A drone's wings pull off by hand, while the elevon servos stay in the body. This piece carries the servo's turn to the elevon and must engage by itself as the wing slides on, straight outboard to inboard.

Datum: a point on the hinge line, which runs 27° aft of the span.
- Servo output: 21-tooth spline, 4.8 mm, its end 27 mm inboard along the hinge, its teeth 3.2 mm long. An 8 mm collar on the servo's case stands 3.4 mm inboard of that end. M2 x 5 screw with a 4 mm head, driven from outboard.
- It passes a rib through a slot 10.9 x 8.3 mm.
- The elevon's clip is open toward the body. Its slot lies 9 to 29 mm behind the datum and 1.5 to 11.2 mm outboard, measured along the span. The mouth is 6 mm high; beads 2.7 mm apart stand at 4 to 4.8 mm; behind them the jaws are 3.2 mm apart.
- 0.34 N m at stall, ±25°.
- The other side is mirrored; one piece should serve both. 3,000 a year.

Acetal slides well on a nylon clip and keeps its size, and injection moulding forms the fine spline directly.

The body is a 7.5 mm barrel along the hinge, which passes the rib's slot with 0.4 mm above and below. Its inboard end takes 3.1 mm of the spline. A 1.5 mm web carries the screw's head, and a 4.3 mm bore lets screw and driver in from outboard.

A flat blade stands aft from the barrel, turned to the span so that it meets the clip squarely. It is 3 mm thick, so only the beads grip it, by 0.3 mm; the jaws behind leave it 0.2 mm of play. Its leading edge thins to 0.8 mm and is raked, so it finds the 6 mm mouth and enters bit by bit.

At stall about 26 N acts 13 mm behind the hinge. The blade reaches past the barrel's outboard end, so the barrel holds only about 5 mm of its width, at the full 3 mm: 26 x 9.3 / 7.5 mm³ = 32 MPa, about half of acetal's yield of 60 to 70 MPa.

The blade is alike above and below, so the piece turns over for the other wing.

The model, in FreeCAD:

```python
"""Elevon coupler."""

import FreeCAD as App
import Part
from FreeCAD import Vector
from math import cos, degrees, pi, radians, sin, tan

DIHEDRAL = 3
HINGE_SWEEP = 27.3
COUPLER_D, COUPLER_END, COUPLER_BORE, COUPLER_WEB = 7.5, 8.5, 4.3, 1.5
BLADE, BLADE_T = [(1.4, -1), (6.8, -4), (10.3, -10), (8, -25), (1.4, -25)], 3  # its edge is raked, and enters next to the hinge line first
BLADE_EDGE, BLADE_TAPER = 0.8, 2.8
SPLINE_D, SPLINE_ROOT, SPLINE_TEETH, SPLINE_END, SPLINE_LENGTH = 4.8, 4.3, 21, -27, 3.1

X, Y, Z = Vector(1, 0, 0), Vector(0, 1, 0), Vector(0, 0, 1)
XY = App.Placement()
YZ = App.Placement(Vector(0, 0, 0), App.Rotation(Y, Z, X, "ZXY"))


def swept(sweep):
    """The direction of a swept line in the right wing's chord plane."""
    return Vector(1, -tan(radians(sweep)), tan(radians(DIHEDRAL))).normalize()


def prism(outline, start, end, plane=XY):
    """An outline drawn from start to end."""
    points = [Vector(x, y, start) for x, y in outline]
    face = Part.Face(Part.makePolygon(points + points[:1]))
    return face.extrude(Vector(0, 0, end - start)).transformed(plane.toMatrix())


def peg(d, start, end, draft=0):
    """A round pin or hole along X from start to end, narrowing by its draft."""
    length = end - start
    if draft:
        return Part.makeCone(d / 2, d / 2 - length * tan(radians(draft)), length, Vector(start, 0, 0), X)
    return Part.makeCylinder(d / 2, length, Vector(start, 0, 0), X)


BLADE_TURN = degrees(swept(HINGE_SWEEP).getAngle(swept(0)))


def coupler_blade():
    """Tapered toward the edge that enters the clip."""
    tip, heel = (Vector(x, y, 0) for x, y in BLADE[2:4])
    along = (heel - tip).normalize()
    edge = App.Placement(tip, App.Rotation(along.cross(Vector(0, 0, -1)), Z, along, "ZXY"))
    half = [(-30, BLADE_T), (-BLADE_TAPER, BLADE_T), (-BLADE_TAPER, BLADE_T / 2), (0, BLADE_EDGE / 2)]
    taper = prism([*half, *((x, -z) for x, z in half[::-1])], -20, 30, edge)
    return prism(BLADE, -BLADE_T / 2, BLADE_T / 2).common(taper)


def spline(start, end, play=0.0):
    """The servo's 21-tooth output, along X."""
    radii = [(SPLINE_D if k % 2 == 0 else SPLINE_ROOT) / 2 + play for k in range(2 * SPLINE_TEETH)]
    return prism([(r * cos(k * pi / SPLINE_TEETH), r * sin(k * pi / SPLINE_TEETH)) for k, r in enumerate(radii)], start, end, YZ)


def coupler_cores():
    """The spline's socket with the screw's hole, and the bore that the driver goes down."""
    socket = spline(SPLINE_END - 25, SPLINE_END, 0.02)
    screw = peg(2.2, SPLINE_END - 1, SPLINE_END + COUPLER_WEB)
    return socket.fuse(screw), peg(COUPLER_BORE, SPLINE_END + COUPLER_WEB, COUPLER_END + 40, -0.5)


coupler = peg(COUPLER_D, SPLINE_END - SPLINE_LENGTH, COUPLER_END)
coupler = coupler.makeChamfer(0.3, [e for e in coupler.Edges if isinstance(e.Curve, Part.Circle)])
coupler = coupler.fuse(coupler_blade().rotated(Vector(0, 0, 0), Z, BLADE_TURN)).removeSplitter()
for core in coupler_cores():
    coupler = coupler.cut(core)

result = coupler.removeSplitter()
Part.show(result)
```
